Behind a robot's clear visor sits a grey mask with two glowing red eyes. Design the mask.
- Datum: midway between the eyes, on the head's seam plane; x sideways, z up, depth forward.
- Eyes: oval lenses, 34 x 17.6 and 1.5 thick, at x ±28.2, long axis rising 40° toward the middle. Each has a gate stub at its outer end.
- Visor: curved, about 128 wide, its pane about 2 mm thick and flush with the head. A step about 2 wide joins the pane to a flange 3.5 wide round it, behind the head's shell; the back of step and flange lies 2.6 mm behind the pane's inside. The mask must keep it in place.
- Head shell: 5 mm bosses at (±44, -23.5) and (0, 29.5), ending at depth 2.5, for 2.2 mm thread-forming screws. Two more such screws hold the lamp board to the mask.
- Lamp board: 90 x 30, front face at depth 0.7, holes at (0, -9) and (0, 10). Red lamps shine into each eye. An infrared lamp sits behind one eye and its receiver behind the other, and no light may pass between them inside.
- Indoors, no load beyond a push on the visor. 20,000 a year.

The infrared pair sets the layout: each eye needs its own closed light well. Walls run from each eye back to the rim at depth 0.7, where they are 1.4 mm thick and the lamp board lies on them and shuts both wells.

Opaque grey ABS, moulded, is enough for a part that carries only a push on the visor. The front is 1.8 mm thick. It follows the back of the visor's flange and step 0.02 mm behind them, and so stands 2.6 mm behind the pane. The outer wall is 1.6 mm thick and ends with the visor's flange, so the mask backs the flange all round.

The gap behind the pane is open from eye to eye. Infrared light from one lens can glance off the pane into the other, so the mask as drawn misses the need that none pass inside. Its front must get two upright ribs between the eyes, at x ±4, 1 mm thick and 2.4 mm high. They end 0.2 mm behind the pane and, above and below, 0.3 mm from the step. There are two because light that slips past the first through the pane is caught before the second. Whether the receiver still sees the lamp with nothing before the robot must then be tested.

The lenses are bonded into seats 0.15 mm larger all round, before the mask goes in. A ledge about 0.8 mm wide behind each lens stops it. A small nick at each seat's outer end takes the gate stub.

Three tabs, 1.8 mm thick, reach the head's bosses. Two 5 mm posts between the wells take the board's screws. All of it draws forward and back, so no slide is needed.

CAD program (CadQuery, mm):

```python
"""Eye carrier. The grey mask behind the visor, with a light well for each eye; the lenses are bonded into its seats before it goes in.
The origin lies on the seam plane, 259 below the brief's datum; z is up and the face looks to -y, so depth is -y."""

import math
import cadquery as cq

LEFT, RIGHT = 1, -1
WALL = 2.2
DRAFT, RIB_DRAFT, BORE_DRAFT = 1, 0.5, 0.6
LEAD_IN = 0.3
SMALL_PILOT = 1.8
SMALL_CLEAR = 2.5
SMALL_BOSS_D = 5
EYE_HOLES = [(0, -9), (0, 10)]
HEAD_MIDDLE, HEAD_TEMPLE, HEAD_END = (0, 296, 208, 31), (71, 273.6, 222.3, 19.5), (77.5, 264.5, 230, 13.2)
CHEEK_Z = 238
BROW = [(0.2, 0.955), (0.45, 0.76), (0.72, 0.43), (0.93, 0.14)]  # shares of depth and of height
JAW = [(0.92, 0.27), (0.64, 0.61), (0.32, 0.88)]
VISOR = [(0, 281.6), (19, 279.5), (38, 273.5), (56, 264.4), (62, 259), (64.2, 251), (62, 244.8), (55, 242.6),
         (40, 243.6), (20, 245.2), (0, 245.7)]
VISOR_LAP = 3.5
VISOR_T = 2.4
CARRIER_T = 1.8
LENS_T = 1.5
EYE_AT, EYE, EYE_TILT = (28.2, 259), (17, 8.8), -40
EYE_GATE_ROOM = (0.5, 2.2)  # out from the lens and along it: a nick in each seat takes the gate's stub
CARRIER_Y, CARRIER_TAB = -0.7, 1.8
CARRIER_SCREWS = [(44, 235.5), (0, 288.5)]
FACE_Y = -35
DEPTH = CARRIER_Y - FACE_Y


def pair(points):
    """The points and their mirror images about the centre line."""
    return [q for x, z in points for q in ([(x, z), (-x, z)] if x else [(x, z)])]


def lean(length, draft):
    return abs(length) * math.tan(math.radians(draft))


def seam():
    """The carrier's back plane: local (x, z), extruding toward the face."""
    return cq.Workplane("XZ", origin=(0, CARRIER_Y, 0))


def blend(first, last):
    """A ruled loft from an outline at the carrier's back to another at the face."""
    end = last.val().moved(cq.Location((0, -DEPTH, 0)))
    return cq.Workplane(obj=cq.Solid.makeLoft([first.val(), end], True))


def pilot(d, x, z, end):
    """A deep cored hole for a thread-forming screw, tapered, with a lead-in at its mouth."""
    r = (d + 0.1) / 2
    return (
        cq.Workplane("XY", origin=(x, 0, z))
        .polyline([(0, CARRIER_Y), (r + LEAD_IN, CARRIER_Y), (r, CARRIER_Y - LEAD_IN),
                   (r - lean(end - CARRIER_Y, BORE_DRAFT), end), (0, end)])
        .close()
        .revolve(360, (0, 0, 0), (0, 1, 0))
    )


def head_section(x, crown, chin, depth):
    """Half a section: a narrow crown, a face that leans back, the cheek, and the chin that slopes to the neck."""
    places = [(0, crown), *((a * depth, CHEEK_Z + b * (crown - CHEEK_Z)) for a, b in BROW), (depth, CHEEK_Z),
              *((a * depth, CHEEK_Z + b * (chin - CHEEK_Z)) for a, b in JAW), (0, chin)]
    skew = -lean(1, DRAFT) * x / HEAD_END[0]
    points = [cq.Vector(x + skew * y, -y, z) for y, z in places]
    steps = [0, 0.06, 0.2, 0.41, 0.59, 0.68, 0.77, 0.85, 0.93, 1]
    run = sum(math.dist(p, q) for p, q in zip(places, places[1:]))
    ways = [cq.Vector(skew, -1, -0.06) * run, cq.Vector(-skew, 1, -0.12) * (run * 1.1)]
    face = cq.Edge.makeSpline(points, ways, parameters=steps, scale=False)
    return cq.Wire.assembleEdges([face, cq.Edge.makeLine(points[-1], points[0])])


def head_room():
    """The room behind the inside of the face, from temple to temple."""
    middle, temple = ((crown - WALL * (1.1 + 0.002 * x), chin + WALL * 1.1, depth - WALL * 1.1)
                      for x, crown, chin, depth in (HEAD_MIDDLE, HEAD_TEMPLE))
    # Crown, chin and face arch from temple to temple
    arch = [head_section(HEAD_TEMPLE[0] * k / 2, *(a + (b - a) * (k / 2) ** 2 for a, b in zip(middle, temple)))
            for k in range(-2, 3)]
    return cq.Solid.makeLoft(arch)


room = head_room()


def behind_face(depth):
    """All that lies so far behind the inside of the face."""
    return cq.Workplane(obj=room.moved(cq.Location((0, depth, 0))))


def visor_outline(by=0.0):
    points = [cq.Vector(x, z) for x, z in VISOR + [(-x, z) for x, z in reversed(VISOR) if x]]
    ways = [(points[(k + 1) % len(points)] - p).normalized() + (p - points[k - 1]).normalized() for k, p in enumerate(points)]
    return seam().spline([p + cq.Vector(-w.y, w.x).normalized() * by for p, w in zip(points, ways)],
                         periodic=True, makeWire=True)


def eye_outline(way, by=0.0):
    return seam().moveTo(way * EYE_AT[0], EYE_AT[1]).ellipse(EYE[0] + by, EYE[1] + by, way * EYE_TILT)


def eye_tip():
    """The left eye's outermost point, where it is gated."""
    long, short = EYE
    cos, sin = math.cos(math.radians(EYE_TILT)), math.sin(math.radians(EYE_TILT))
    reach = math.hypot(long * cos, short * sin)
    return EYE_AT[0] + reach, EYE_AT[1] + (long ** 2 - short ** 2) * sin * cos / reach


hollow = blend(visor_outline(VISOR_LAP - 1.6), visor_outline(VISOR_LAP - 2.1)).intersect(behind_face(VISOR_T + CARRIER_T))
for way in (LEFT, RIGHT):
    hollow = hollow.cut(blend(eye_outline(way, 0.8), eye_outline(way, 1.2)))
for x, z in EYE_HOLES:
    boss = cq.Solid.makeCone(SMALL_BOSS_D / 2, SMALL_BOSS_D / 2 + lean(DEPTH, RIB_DRAFT), DEPTH,
                             cq.Vector(x, CARRIER_Y, EYE_AT[1] + z), cq.Vector(0, -1, 0))
    hollow = hollow.cut(cq.Workplane(obj=boss))

out, along = EYE_GATE_ROOM
seats = eye_outline(LEFT, 0.15).extrude(DEPTH).union(eye_outline(RIGHT, 0.15).extrude(DEPTH))
for x, z in pair([eye_tip()]):
    seats = seats.union(seam().moveTo(x, z).rect(2 * out, along).extrude(DEPTH).edges("|Y").fillet(LEAD_IN))
seats = seats.cut(behind_face(VISOR_T + LENS_T))

carrier = blend(visor_outline(VISOR_LAP), visor_outline(VISOR_LAP - 0.4)).intersect(behind_face(VISOR_T + 0.02))
for x, z in pair(CARRIER_SCREWS):
    way = math.copysign(1, EYE_AT[1] - z)
    carrier = carrier.union(seam().moveTo(x, z + 2 * way).rect(6, 10).extrude(CARRIER_TAB).edges("|Y").fillet(2.5))
carrier = carrier.cut(hollow).cut(seats)
for way in (LEFT, RIGHT):
    carrier = carrier.cut(blend(eye_outline(way, -0.6), eye_outline(way, -1)))
carrier = carrier.cut(seam().pushPoints(pair(CARRIER_SCREWS)).circle(SMALL_CLEAR / 2).extrude(CARRIER_TAB))
for (x, z), depth in zip(EYE_HOLES, (-18, -10)):
    carrier = carrier.cut(pilot(SMALL_PILOT, x, EYE_AT[1] + z, depth))

result = carrier
```
